Design the blade for the clockwise rotors of a crop spraying drone. Two make a 30 x 9 inch folding propeller.

- The propeller's radius is 381 mm; the blade pivots 32 mm from the shaft.
- It turns together with an aluminium sleeve, 17 mm outside and 10 mm long, with a groove 2 mm wide and 0.5 mm deep round its middle. The sleeve must never come loose.
- Thrust washers of 22 mm lie on both ends of the sleeve.
- Two posts of 7.9 mm stand 34.5 mm from the pivot. The blade must swing at least 90 degrees each way between them.
- At 5,000 rpm it pulls 3.6 kN outward. It lifts up to 73 N.
- It meets spray, sun and moisture, and the odd stalk.
- 1,200 a year, all alike in weight and shape.

Twelve hundred equal blades a year suit an injection mould. I choose nylon with 30% glass, moulded round the sleeve so that it fills the groove and locks it in.

The pull decides the root. It is 50 mm wide and 6 mm thick, with a 22 mm boss that rises to the sleeve's 10 mm. About 200 mm² remain beside the sleeve: 18 MPa on average, and near 52 at the edge of the eye, against about 100 for moist material. The root's end is round, so it turns past the posts. A flat on it takes the gate, 16.5 mm from the sleeve.

Outward, the chord grows to 66 mm at 130 mm from the pivot and falls to 11 mm at the tip. The twist falls from 16 to 5.5 degrees; near three quarters of the radius it is 7 degrees, which matches the 9 inch pitch. The edges end 0.8 mm thick or a little more, so that the melt can fill them.

CAD program (CadQuery, mm):

```python
"""Right blade. For the clockwise rotors."""

import math
import cadquery as cq

PROP_R, BLADE_PIVOT = 381, 32
ROOT_W = 50
ROOT_T = 6
ROOT_FLAT = 36
BLADE_LAND = 0.8
EYE_BOSS, EYE_H, EYE_D, EYE_GROOVE = 22, 10, 17, (16, 2)  # the sleeve in the boss; its groove across and wide
BLADE_ROWS = [  # from the pivot: station, chord, leading edge, twist, rise, height above and below the chord
    *((x, ROOT_W, ROOT_W / 2, 0, 0, high, high) for x, high in ((-27, 4.2), (-8, 4.2), (8, 4.2), (22, 3.4), (ROOT_FLAT, 2.4))),
    (54, 51, 24.5, 8, 0.5, 2.9, 1.4), (74, 55, 24, 16, 2, 3.4, 0.9), (98, 62, 25, 16, 3, 3.7, 0.5), (130, 66, 26, 13, 4, 3.6, 0.3),
    (170, 61, 24, 10.5, 5.5, 3.3, 0.2), (215, 52, 21, 8.5, 7, 2.8, 0.2), (260, 43, 17, 7, 9, 2.3, 0.2), (300, 34, 13, 6.5, 11, 1.8, 0.2),
    (325, 27, 9, 6, 12.5, 1.5, 0.2), (340, 20, 5, 5.5, 13.5, 1.1, 0.2), (PROP_R - BLADE_PIVOT, 11, 0, 5.5, 14, 0.7, 0.2)]
BLADE_STATIONS = (0, 0.05, 0.17, 0.36, 0.62, 0.85, 1)
AEROFOIL, ROOT_FORM = (0, 0.45, 0.83, 1, 0.76, 0.34, 0), (0, 0.42, 0.8, 1, 1, 0.75, 0)


def tan(degrees):
    return math.tan(math.radians(degrees))


def block(xs, ys, zs):
    size = [abs(span[1] - span[0]) for span in (xs, ys, zs)]
    return cq.Workplane("XY").box(*size).translate(tuple(sum(span) / 2 for span in (xs, ys, zs)))


def turned(points):
    """A round body about Z from its (radius, height) profile."""
    return cq.Workplane("XZ").polyline(points).close().revolve(360, (0, 0), (0, 1))


def blade_section(x, chord, lead, twist, rise, above, below):
    blend = min(twist / 15, 1) if x < 100 else 1
    form = [a * blend + r * (1 - blend) for a, r in zip(AEROFOIL, ROOT_FORM)]
    ys = [lead - s * chord for s in BLADE_STATIONS]
    upper, lower = ([(y, rise + y * tan(twist) + way * (BLADE_LAND / 2 + high * f)) for y, f in zip(ys, form)] for way, high in ((1, above), (-1, below)))
    return (
        cq.Workplane("YZ", origin=(x, 0, 0))
        .spline(upper)
        .lineTo(*lower[-1])
        .spline(lower[::-1])
        .close()
        .val()
    )


def blade_body():
    return cq.Workplane(obj=cq.Solid.makeLoft([blade_section(*row) for row in BLADE_ROWS]))


def root_end():
    """All that lies behind the blade's round root."""
    r = (ROOT_W + 1) / 2
    end_r = r - ROOT_T * tan(6)
    root = turned([(0, -ROOT_T), (end_r, -ROOT_T), (r, 0), (end_r, ROOT_T), (0, ROOT_T)])
    return (
        block((-ROOT_W, 0), (-ROOT_W, ROOT_W), (-ROOT_T, ROOT_T))
        .cut(root)
        .union(block((-ROOT_W, -ROOT_W / 2), (-ROOT_W, ROOT_W), (-ROOT_T, ROOT_T)))  # a flat for the gate
    )


def make_left_blade():
    """For the anticlockwise rotors."""
    blade = blade_body().cut(root_end())
    for side in (1, -1):
        blade = blade.cut(block((-ROOT_W, ROOT_FLAT), (-ROOT_W, ROOT_W), (side * ROOT_T / 2, side * ROOT_T)))

    r = EYE_BOSS / 2
    end_r = r - (EYE_H - ROOT_T) / 2 * tan(5)
    blade = blade.union(turned([
        (0, -EYE_H / 2), (end_r, -EYE_H / 2), (r, -ROOT_T / 2),
        (r, ROOT_T / 2), (end_r, EYE_H / 2), (0, EYE_H / 2)]))

    eye = cq.Workplane("XY", origin=(0, 0, EYE_GROOVE[1] / 2)).circle(EYE_D / 2).extrude(EYE_H)
    groove = cq.Workplane("XY").circle(EYE_GROOVE[0] / 2).extrude(EYE_H, both=True)
    return blade.cut(eye).cut(eye.mirror("XY")).cut(groove)


result = make_left_blade().mirror("XZ")
```
